Behind the vacuum table of a router the bed is open, with hoses and valves below. Cover that space and the rear ends of the bed's side beams, to keep chips out.

Lengths are from the table's rear edge, widths from the centreline. Two cross members lie level with the beams' tops, centred at 0 and 418 and 100 mm wide. They have M6 threads at 27 and 418, each at 182 and 470 to either side. The beams are 150 mm square tubes, open at the end, from 530 to 680 out; they end at 493. On top of each beam an edge strip begins 653 out and runs to 495.

The cover carries chips and a resting hand, not work. It has to come off for work on the hoses. We build 300 machines a year.

One sheet can close the top and hang down over the beam ends, so the cover is a single piece of 1.9 mm DC01, cut by laser, with one bend.

The top is 1304 wide and fits between the edge strips with 1 mm at each side. It starts 1 mm behind the table's edge. The apron is wider, 1360, because it must hide both tubes to their outer sides. It hangs 156 and ends just below them.

The bend has a 2.5 inner radius. I set the apron's inner face 2.5 behind the tube ends, so the sheet lies flat right up to the tubes' edge and the radius does not ride on it.

Eight holes of 8 mm take the M6 screws, with play for a wide sheet on a welded frame. Apart from these holes the top is unbroken. The last cross member ends at 468, and behind it nothing closes the top from below: even a narrow slot near the bend, 8 x 1092 at 475 to 483 from the table's edge, would let chips through, and no need calls for one.

CAD program (FreeCAD, mm):

```python
"""Rear cover, in its place on the bed: x runs to the rear from the bed's middle, y to the left from the centreline, z up from the floor.
The table's rear edge is at x = 1002, and the beams' tops are at z = 780."""

import math
import FreeCAD as App
import Part
from FreeCAD import Vector

SHEET = 1.9
BEND_RADIUS = {SHEET: 2.5}
CLEAR = {3: 3.4, 4: 4.5, 5: 5.5, 6: 6.6, 8: 9, 10: 11, 12: 13.5}
SIDES = (1, -1)  # left, right
DOWN = Vector(0, 0, -1)
BED_END, BED_SIDE, BED_TOP = 1495, 680, 780
TABLE_FRONT = -1497
ZONE_L = 833
ZONE_W = 652
GRID = 32
TABLE_SCREW_X = 389.5
TABLE_SCREW_Y = 4.5 * GRID
JOINT_SCREW = ZONE_L / 2 - TABLE_SCREW_X
TABLE_REAR = TABLE_FRONT + 3 * ZONE_L
REAR_MEMBER = 1420
MEMBER_HOLES = [s * ZONE_W / 2 + k * TABLE_SCREW_Y for s in SIDES for k in SIDES]
PANEL_Z = (626, 788)


def holes(spots, d, depth):
    """Holes that run from each spot into the work."""
    return [Part.makeCylinder(d / 2, depth, spot, DOWN) for spot in spots]


REAR_COVER_SCREWS = [Vector(x, y, BED_TOP + SHEET) for x in (TABLE_REAR + JOINT_SCREW, REAR_MEMBER) for y in MEMBER_HOLES]

top, end = BED_TOP + SHEET, BED_END + SHEET + BEND_RADIUS[SHEET]
front, bottom = TABLE_REAR + 1, PANEL_Z[0]
inner = BEND_RADIUS[SHEET]
outer = inner + SHEET
bend_x, bend_z = end - outer, top - outer  # centre of the bend


def at(x, z):
    return Vector(x, -ZONE_W, z)


def bend(radius):
    """Quarter circle from the top sheet to the rear sheet."""
    mid = radius * math.sqrt(0.5)
    return Part.Arc(at(bend_x, bend_z + radius), at(bend_x + mid, bend_z + mid), at(bend_x + radius, bend_z)).toShape()


def line(a, b):
    return Part.LineSegment(a, b).toShape()


# The folded sheet, as wide as the table
profile = Part.Wire([
    line(at(front, top), at(bend_x, top)),
    bend(outer),
    line(at(end, bend_z), at(end, bottom)),
    line(at(end, bottom), at(end - SHEET, bottom)),
    line(at(end - SHEET, bottom), at(end - SHEET, bend_z)),
    bend(inner),
    line(at(bend_x, top - SHEET), at(front, top - SHEET)),
    line(at(front, top - SHEET), at(front, top)),
])
cover = Part.Face(profile).extrude(Vector(0, 2 * ZONE_W, 0))

# Below the bend, the rear sheet is as wide as the bed
rear = Part.makeBox(SHEET, 2 * BED_SIDE, bend_z - bottom, Vector(end - SHEET, -BED_SIDE, bottom))
cover = cover.fuse(rear).removeSplitter()

cover = cover.cut(holes(REAR_COVER_SCREWS, CLEAR[8] - 1, SHEET))

result = cover
Part.show(result)
```
